This is the fixed body of a car engine's sprung belt tensioner. Datum: pivot axis and open rim; z runs to the closed end, angles anticlockwise seen from there.

1. Bolts (M8) to 18 mm engine bosses at 45 mm/180° and 48 mm/53°, faces at z 10.
2. Carries a bush of 26.1 mm bore at z -10, widening 1.5° a side up to the inner floor at z 34; 3 mm key at 90°.
3. Retains a 3 mm keyed plate at z -12 against 400 N. A 1.5 mm friction washer lies between plate and arm, keyed in the same slot as the bush.
4. Houses a coil 57.6 mm outside before wind-up. Its 6.35 mm leg, at -151° and z 29, reaches radius 34.4 and pulls 880 N.
5. Keeps a sleeve inside the coil from turning. The arm's boss, 37 mm outside near the floor, turns in the sleeve and ends at z 32.
6. Stops the arm's finger (radius 30.4 to 37, 6.7 mm past the rim, -30° to 1° at rest) after 38°, at 120 N m.
7. Takes a 6 mm parking rod at 46 mm/-48.5°, which also goes through the arm's lug when the arm has turned its 38°.
8. Belt load: 700 N at z -31.
9. 100,000 a year.

Cup, ears and pivot have to hold their places to each other, so I make them one pressure die casting in aluminium A380, drawn along the pivot axis. Most of the cup's wall is 3 to 3.4 mm thick. Pockets 4.5 mm deep thin the 7.5 mm floor to 3, with ribs between them.

The spindle is hollow, with about 4 mm of wall, and its taper doubles as draft, so it can stay as cast. The belt bends its root with 700 N × 65 mm, or 27 MPa. At the tip a rounded hexagon keys the plate, and six teeth are staked over it.

A bulge in the cup's side makes the channel for the spring's leg. A projection on the floor keys the sleeve. The stop recess spans 68.5°, which leaves the finger its 38°. It reaches past the cup's wall, so a 10 mm flange surrounds it. The ears' seats are faced after casting.

The model, in CadQuery:

```python
"""Housing. The spring cup with its ears and its hollow spindle, whose tip is staked over the front plate."""

from math import acos, asin, atan2, cos, degrees, radians, sin, sqrt, tan
import cadquery as cq

HOUSING_Z = 48.5
ARM_Z = 33.5
TRAVEL = 38  # free stop to load stop, where the lug's hole meets the parking ear's
CUP_R, CUP_H, BORE_D, BORE_DRAFT = 32.5, 41.5, 20.3, 1.3
BULGE_R, BULGE_SPAN = 38.6, (-163.5, -137)
CHANNEL_ANGLE, CHANNEL_W, WINDOW_R = -151, 12.4, (27, 36)  # takes the spring's upper leg
POCKET_R, POCKET_DEPTH, RIB_W = (17, 26.3), 4.5, 3.4
RIBS = (-113, -12, 25, 66, 99, 132, 165, 204)
DEEP_POCKET, DEEP_DEPTH = RIBS[4:6], 10.5
FLANGE_T, FLANGE_R = 10, 40.5
FAR_EAR = 53
EARS = ((45, 180), (48, FAR_EAR))  # radius and angle
EAR_R, EAR_HOLE_D, EAR_PAD = 8.3, 8.5, 3.5  # for M8 bolts
LOCK_R, LOCK_ANGLE, LOCK_EAR_R, LOCK_HOLE_D = 46, -48.5, 6.3, 7.5  # for a 6 mm parking rod
EAR_POCKET, EAR_FLOOR = ((11, -29), (11.5, -33.5), (28, -37), (32, -24.5), (24, -20)), 3
ROOM_R, ROOM_H, ROOM_DRAFT = 30.2, 34, 1.7  # spring room
RECESS_R, RECESS_H, STOP_DRAFT = 37.6, 7.7, 3  # its two ends are the stops
NECK_AF = 22.5
NECK_CORNER = 3
STAKE_D, STAKE_H, STAKE_SPAN = 25, 1.3, 30  # six teeth, staked over the front plate
ARM_R = 33
BEAM_Z = 12
SLOT_ANGLE = -82
SLOT_W = 7.6
TRACK_Z = 4
THRUST_Z = 4.3
FINGER_SPAN = (-30, 1)
WIRE, COIL_R, COILS, LEG_BEND_R = 6.35, 25, 5, 9.5
SPINDLE_R, TAPER = 13, 1.5  # at the front plate; the bush has the same taper
END_PLAY = 0.5
SPLINE_W, SPLINE_DEPTH, SPLINE_L, SPLINE_PLAY = 3, 1.2, 14, 0.08  # keys bush and friction washer to the spindle
PLATE_T = 3
WASHER_T = 1.5
SLEEVE_T = 1.5
KEY_R = 19.3
CENTRE = cq.Vector(0, 0, 0)
UP = cq.Vector(0, 0, 1)


def polar(r, angle):
    return cq.Vector(r * cos(radians(angle)), r * sin(radians(angle)), 0)


PLATE_Z = ARM_Z + THRUST_Z - WASHER_T - PLATE_T
NECK_Z = PLATE_Z - HOUSING_Z  # in the housing
FLOOR_Z = HOUSING_Z + ROOM_H
TIP_Z = NECK_Z - STAKE_H
FINGER_LOSS = degrees((HOUSING_Z - ARM_Z - BEAM_Z) * tan(radians(STOP_DRAFT)) / ARM_R)  # to draft, at the housing's rim
RECESS_SPAN = (FINGER_SPAN[0] + FINGER_LOSS, FINGER_SPAN[1] + TRAVEL - FINGER_LOSS)
UPPER_SIDE, LOWER_SIDE = (CHANNEL_W - WIRE) / 2 + 0.08, (SLOT_W - WIRE) / 2 - 0.36
UPPER_LEAD, LOWER_LEAD = (degrees(asin((LEG_BEND_R + side) / (COIL_R + LEG_BEND_R))) for side in (UPPER_SIDE, LOWER_SIDE))
COIL_START = CHANNEL_ANGLE + UPPER_LEAD
COIL_ANGLE = COILS * 360 + SLOT_ANGLE - LOWER_LEAD - COIL_START
SPRING_Z = ARM_Z + TRACK_Z + WIRE / 2
SPRING_H = FLOOR_Z - SLEEVE_T - WIRE / 2 - SPRING_Z
PITCH = SPRING_H * 360 / COIL_ANGLE
KEY_SPAN = (DEEP_POCKET[0] - 4, DEEP_POCKET[1] + 4)  # the floor's projection carries the first coil and keys the sleeve
KEY_Z = ROOM_H - SLEEVE_T - PITCH * (KEY_SPAN[0] - COIL_START) / 360


def drafted(face, z0, z1, angle, edge=0):
    """The smoothly outlined face at z0, drawn to z1 and narrowing by the draft angle; edge rounds the far end."""
    height = abs(z1 - z0)
    inset = height * tan(radians(angle))
    walls = []
    for side in face.outerWire().Edges():
        middle = side.positionAt(0.5)
        inward = side.tangentAt(0.5).cross(UP)
        probe = middle + inward * 0.01
        if face.distance(cq.Vertex.makeVertex(probe.x, probe.y, probe.z)) > 0.005:
            inward = inward * -1
        if side.geomType() == "LINE":
            start, end = side.positionAt(0), side.positionAt(1)
            near, far = UP * z0, UP * z1 + inward * inset
            corners = [start + near, end + near, end + far, start + far]
            walls.append(cq.Face.makeFromWires(cq.Wire.makePolygon(corners, close=True)))
        else:
            centre, r = side.arcCenter(), side.radius()
            radii = [r, (middle + inward * inset - centre).Length]
            if z1 < z0:
                radii.reverse()
            span = min(360, degrees(side.Length() / r))
            out = middle - centre
            solid = cq.Solid.makeCone(radii[0], radii[1], height, centre + UP * min(z0, z1), UP, span)
            solid = solid.rotate(centre, centre + UP, degrees(atan2(out.y, out.x)) - span / 2)
            walls.append([wall for wall in solid.Faces() if wall.geomType() == "CONE"][0])
    if len(walls) > 1:
        caps = []
        for z in (z0, z1):
            rim = [e for wall in walls for e in wall.Edges() if abs(e.Center().z - z) < 0.001]
            caps.append(cq.Face.makeFromWires(cq.Wire.assembleEdges(rim)))
        solid = cq.Solid.makeSolid(cq.Shell.makeShell(walls + caps))
    body = cq.Workplane(obj=solid)
    return body.faces(">Z" if z1 > z0 else "<Z").edges().fillet(edge) if edge else body


def outline(*steps):
    """The face within a closed path. Each step is the end of a line, or the middle and end of an arc."""
    edges = []
    start = steps[-1][-1]
    for step in steps:
        edges.append(cq.Edge.makeLine(start, *step) if len(step) == 1 else cq.Edge.makeThreePointArc(start, *step))
        start = step[-1]
    return cq.Face.makeFromWires(cq.Wire.assembleEdges(edges))


def arc(r, a0, a1, centre=CENTRE):
    """An outline's step round the centre."""
    return centre + polar(r, (a0 + a1) / 2), centre + polar(r, a1)


def rounded(face, r):
    return face.fillet2D(r, face.Vertices())


def disc(r, place=CENTRE):
    return cq.Face.makeFromWires(cq.Wire.makeCircle(r, place, UP))


def sector(r0, r1, a0, a1, corner=0, rib=0):
    """A sector of a ring, less half a rib's width at both ends."""
    b0, b1 = (degrees(asin(rib / 2 / r)) for r in (r0, r1))
    face = outline(
        (polar(r1, a0 + b1),),
        arc(r1, a0 + b1, a1 - b1),
        (polar(r0, a1 - b0),),
        arc(r0, a1 - b0, a0 + b0),
    )
    return rounded(face, corner) if corner else face


def flanks(reach, angle, tip, r0, r1):
    """The angles at which a lobe's straight sides touch its tip and the central circles of radius r0 and r1."""
    return angle - degrees(acos((r0 - tip) / reach)), angle + degrees(acos((r1 - tip) / reach))


def lobe(reach, angle, tip, span):
    """An outline's steps to and round an end of radius tip at reach."""
    centre = polar(reach, angle)
    return (centre + polar(tip, span[0]),), arc(tip, *span, centre)


def strip(r0, r1, width, angle):
    along, across = polar(1, angle), polar(width / 2, angle + 90)
    return outline(
        (along * r0 - across,),
        (along * r1 - across,),
        (along * r1 + across,),
        (along * r0 + across,),
    )


def crossing(p, q, r):
    """Where the line from p to q first meets the central circle of radius r."""
    way = (q - p).normalized()
    foot = -p.dot(way)
    return p + way * (foot - sqrt(r**2 - p.dot(p) + foot**2))


def nearest(part, z, *places):
    """The level edge at z that is nearest to each place."""
    edges = [e for e in part.edges().vals() if abs(e.Center().z - z) < 0.01]
    points = [cq.Vertex.makeVertex(place.x, place.y, z) for place in places]
    return part.newObject([min(edges, key=lambda e: e.distance(point)) for point in points])


ears = [polar(*ear) for ear in EARS]
lock = polar(LOCK_R, LOCK_ANGLE)

bulge = [polar(BULGE_R, angle) for angle in BULGE_SPAN]
boss_r, boss_reach = 13, CUP_R + 12.2  # room for the engine's bolt boss
boss = degrees(acos((CUP_R**2 + boss_reach**2 - boss_r**2) / (2 * CUP_R * boss_reach)))
cup = outline(
    arc(BULGE_R, *BULGE_SPAN),
    (crossing(bulge[1], polar(CUP_R - 0.1, BULGE_SPAN[1] + 30), CUP_R),),
    (polar(CUP_R, -30), polar(CUP_R, FAR_EAR - boss)),
    (polar(boss_reach - boss_r, FAR_EAR), polar(CUP_R, FAR_EAR + boss)),
    (polar(CUP_R, 120), crossing(bulge[0], polar(CUP_R - 0.1, BULGE_SPAN[0] - 8), CUP_R)),
    (bulge[0],),
)
cup = rounded(cup, 3)

ear_span, far_span = (flanks(*ear, EAR_R, CUP_R, CUP_R) for ear in EARS)
lock_span = flanks(LOCK_R, LOCK_ANGLE, LOCK_EAR_R, CUP_R, FLANGE_R)
bend = far_span[0] + degrees(acos(CUP_R / FLANGE_R))  # where the rim meets the far ear's side
flange = outline(
    arc(FLANGE_R, lock_span[1], bend),
    *lobe(*EARS[1], EAR_R, far_span),
    (polar(CUP_R, far_span[1]),),
    arc(CUP_R, far_span[1], ear_span[0]),
    *lobe(*EARS[0], EAR_R, ear_span),
    (polar(CUP_R, ear_span[1]),),
    arc(CUP_R, ear_span[1], lock_span[0] + 360),
    *lobe(LOCK_R, LOCK_ANGLE, LOCK_EAR_R, lock_span),
    (polar(FLANGE_R, lock_span[1]),),
)
flange = flange.fillet2D(15, [min(flange.Vertices(), key=lambda v: (v.Center() - polar(FLANGE_R, bend)).Length)])

ear_pocket = outline(*((cq.Vector(x, y, 0),) for x, y in EAR_POCKET))
ear_pocket = ear_pocket.cut(disc(CUP_R + 0.6), disc(LOCK_HOLE_D / 2 + 2.3, lock)).Faces()[0]
ear_pocket = rounded(ear_pocket, 1)

window_wall = strip(WINDOW_R[0] - RIB_W, CUP_R, CUP_R, CHANNEL_ANGLE)
pockets = []
for span in zip(RIBS, RIBS[1:] + (RIBS[0] + 360,)):
    if span != DEEP_POCKET:
        pockets.append(rounded(sector(*POCKET_R, *span, rib=RIB_W).cut(window_wall).Faces()[0], 1.6))
deep_pocket = sector(*POCKET_R, *DEEP_POCKET, 1.6, RIB_W)

window = strip(WINDOW_R[0], BULGE_R, CHANNEL_W, CHANNEL_ANGLE).intersect(disc(WINDOW_R[1])).Faces()[0]
window = rounded(window, 2)

room_end = WINDOW_R[1] + 1.1
inner, outer = (degrees(asin((CHANNEL_W + 2) / 2 / r)) for r in (ROOM_R, room_end))
room = outline(
    arc(room_end, CHANNEL_ANGLE - outer, CHANNEL_ANGLE + outer),
    (polar(ROOM_R, CHANNEL_ANGLE + inner),),
    arc(ROOM_R, CHANNEL_ANGLE + inner, CHANNEL_ANGLE - inner + 360),
    (polar(room_end, CHANNEL_ANGLE - outer),),
)
room = room.fillet2D(2.5, [v for v in room.Vertices() if v.Center().Length > ROOM_R + 1])
room = room.fillet2D(3.2, [v for v in room.Vertices() if v.Center().Length < ROOM_R + 1])

# The rounded hexagon that keys the front plate to the spindle
neck = rounded(outline(*((polar(NECK_AF / 2 / cos(radians(30)), angle),) for angle in range(0, 360, 60))), NECK_CORNER)

deep_core = drafted(deep_pocket, CUP_H, CUP_H - DEEP_DEPTH, 3, 1)
deep_core = deep_core.cut(drafted(disc(KEY_R + 2.5), KEY_Z, CUP_H - POCKET_DEPTH, 3, 0.8))  # a step over the arm's boss

# Cup and flange
housing = drafted(cup, CUP_H, 0, -1).union(drafted(flange, 0, FLANGE_T, 2, 0.8))
housing = nearest(housing, FLANGE_T, polar(CUP_R, 0), polar(CUP_R, 165), polar(CUP_R + 3, 192)).fillet(1.2)
for ear in ears:
    housing = housing.union(drafted(disc(EAR_R - 0.2, ear), 0, -EAR_PAD, 3, 0.6))

# Spring room, spindle, the floor's projection and the stop recess
housing = housing.cut(drafted(room, 0, ROOM_H, ROOM_DRAFT, 0.8))
housing = housing.union(drafted(disc(SPINDLE_R), NECK_Z + PLATE_T, ROOM_H, -TAPER))
housing = nearest(housing, ROOM_H, CENTRE).fillet(0.8)
housing = housing.union(drafted(sector(KEY_R, ROOM_R + 0.5, *KEY_SPAN, 1.5), ROOM_H, KEY_Z, 3, 0.8))
housing = housing.cut(drafted(sector(ROOM_R - 4, RECESS_R, *RECESS_SPAN, 1.5), 0, RECESS_H, STOP_DRAFT, 0.8))
spline_r = (SPINDLE_R - SPLINE_DEPTH - SPLINE_PLAY, SPINDLE_R + 1.3)
spline = (
    cq.Workplane("XY", origin=(0, sum(spline_r) / 2, NECK_Z + PLATE_T))
    .rect(SPLINE_W + 2 * SPLINE_PLAY, spline_r[1] - spline_r[0])
    .extrude(SPLINE_L + WASHER_T + 2 * END_PLAY, taper=1)
)
housing = housing.cut(spline)
housing = housing.cut(drafted(sector(CUP_R + 0.7, FLANGE_R - 1, FAR_EAR - 6, FAR_EAR + 19, 2), 0, RECESS_H, 4, 1))
housing = housing.union(drafted(neck, NECK_Z + PLATE_T, NECK_Z, 1))
for angle in range(30, 390, 60):  # one on each flat of the neck
    stake = sector(BORE_D / 4, STAKE_D / 2, angle - STAKE_SPAN / 2, angle + STAKE_SPAN / 2)
    housing = housing.union(cq.Solid.extrudeLinear(stake, UP * STAKE_H).translate(UP * TIP_Z))

# Bore, pockets and window in the back
housing = housing.cut(drafted(disc(BORE_D / 2), CUP_H, TIP_Z, BORE_DRAFT))
for pocket in pockets:
    housing = housing.cut(drafted(pocket, CUP_H, CUP_H - POCKET_DEPTH, 5, 1))
housing = housing.cut(deep_core)
housing = housing.cut(drafted(window, CUP_H, ROOM_H - 1, 3.5))
housing = housing.edges(">Z").fillet(0.8)

# The ears' pocket and cored holes
housing = housing.cut(drafted(ear_pocket, FLANGE_T + 1.5, EAR_FLOOR, 3, 0.5))
housing = housing.cut(drafted(disc(LOCK_HOLE_D / 2, lock), FLANGE_T, 0, 2))
for ear in ears:
    housing = housing.cut(drafted(disc(EAR_HOLE_D / 2 + 0.5, ear), FLANGE_T, FLANGE_T / 2, 3))
    housing = housing.cut(drafted(disc(EAR_HOLE_D / 2, ear), FLANGE_T / 2, -EAR_PAD, -3))

result = housing
```
